We need something to hold the battery up against the underside of a hospital robot's chassis plate. The pack is 150 wide, 196 long and 21.5 mm high and weighs 1.06 kg. Take the plate's underside as zero and measure down. A pad of soft open-cell foam, 146 x 190 mm, 3 mm thick and 2 mm when squeezed, lies between plate and pack. The floor of the bottom cover is at 26.1 mm and must not be touched. The plate has M4 nuts at 89 mm either side of the pack's middle and 72 mm before and behind it. The pack's leads, 3.5 mm thick, leave its front end 6.6 mm down, between 6 and 30 mm right of the middle. The robot drops off 10 mm sills, so allow five times the pack's weight. A technician changes the pack on the ward, from below. 500 a year.

Pack and pad take 23.5 of the 26.1 mm, so only 2.6 mm is left for whatever passes underneath. That calls for sheet. I use 1.21 mm 5052 aluminium, laser cut and bent into a hat section, which leaves 1.4 mm above the cover. Five times the pack's weight is 52 N, spread over a floor 153 mm wide and 166 long: 52 x 153/8 = 995 N mm on 40.5 mm³, or 25 MPa. The squeezed pad pushes down as well: soft open-cell foam gives about 3 kPa at a third's squeeze, or 83 N. Together that is 135 N and 64 MPa, a third of the 193 MPa at which 5052-H32 yields.

Sag is the closer call. Evenly loaded, and on edges free to turn, the floor would sag 5 x 135 x 153³/(384 x 70 000 x 24.5) = 3.7 mm and rest on the cover. But the screwed brims hold the tops of the short side walls, which give the floor's edges nine tenths of a clamped edge's moment. That leaves 1.0 mm of sag, and 0.4 mm stays free; the pack's own stiffness only helps. A firmer pad can't use up the gap either: it is squeezed by only 1 mm, so it goes slack once the pack has sunk that far, and five times the pack's weight alone sags the floor by just 1.0 x 52/135 = 0.4 mm.

The side walls leave 1.5 mm each side of the pack. Their brims turn outward to lie on the plate, with four 4.5 mm holes for the M4 screws. At each end a 40 mm tongue turns up as a stop, 1.7 mm from the pack, so that its bend clears the pack's lower edge. The stops are 14 mm high, so the leads pass over the front one. Both ends are otherwise open, and four screws release everything.

The model, in FreeCAD:

```python
"""Battery tray. A hat section with a stop turned up at each end; on its underside."""

import FreeCAD as App
import Part
from FreeCAD import Vector


def grid(wide, high, x=0, y=0):
    return [(x + a * wide / 2, y + b * high / 2) for b in (-1, 1) for a in (-1, 1)]


SIDES = (-1, 1)
THIN = 1.21
CLEAR = {2: 2.4, 2.5: 2.9, 3: 3.4, 4: 4.5, 5: 5.5, 8: 8.5}
BATTERY = (150, 196, 21.5)
BATTERY_Y = 14
PAD_FITTED = 2
BATTERY_SCREWS = grid(178, 144, 0, BATTERY_Y)


def peg(spot, d, z0, z1):
    """A round of diameter d from z0 up to z1."""
    return Part.makeCylinder(d / 2, z1 - z0, Vector(spot[0], spot[1], z0))


def block(x0, x1, y0, y1, z0, z1):
    return Part.makeBox(abs(x1 - x0), abs(y1 - y0), abs(z1 - z0), Vector(min(x0, x1), min(y0, y1), min(z0, z1)))


def fold(corner, heading, thick, long):
    """A square bend of one thickness' radius. It starts from the sheet's underside at corner, runs on along heading, and turns up; it is long to the right of heading."""
    corner = Vector(*corner)
    across = Vector(*heading).cross(Vector(0, 0, 1))
    points = [corner + across * a + Vector(0, 0, b) for a, b in ((0, 0), (long, 0), (long, thick), (0, thick))]
    section = Part.Face(Part.makePolygon(points + [points[0]]))
    return section.revolve(corner + Vector(0, 0, 2 * thick), across, 90)


def hat(half, long, high, t, brim):
    """A hat section on its crown; half is its inner half width, and its brims end that much further out."""
    solids = [block(t - half, half - t, -long / 2, long / 2, 0, t)]
    for side in SIDES:
        bend = fold((side * (half - t), side * long / 2, 0), (side, 0, 0), t, long)
        solids += [bend, bend.rotated(Vector(side * (half + t / 2), 0, high / 2), Vector(0, 1, 0), 180)]
        solids += [
            block(side * half, side * (half + t), -long / 2, long / 2, 2 * t, high - 2 * t),
            block(side * (half + 2 * t), side * (half + brim), -long / 2, long / 2, high - t, high),
        ]
    return solids


t, end, high = THIN, BATTERY[1] / 2 + 0.5, BATTERY[2] + PAD_FITTED + THIN
solids = hat(BATTERY[0] / 2 + 1.5, 166, high, t, 20)
solids.append(block(-20, 20, -end, end, 0, t))
for side in SIDES:
    solids.append(fold((-side * 20, side * end, 0), (0, side, 0), t, 40))
    solids.append(block(-20, 20, side * (end + t), side * (end + 2 * t), 2 * t, 14))
tray = solids[0].multiFuse(solids[1:]).removeSplitter()
for x, y in BATTERY_SCREWS:
    tray = tray.cut(peg((x, y - BATTERY_Y), CLEAR[4], high - 2, high + 1))

result = tray
Part.show(result)
```
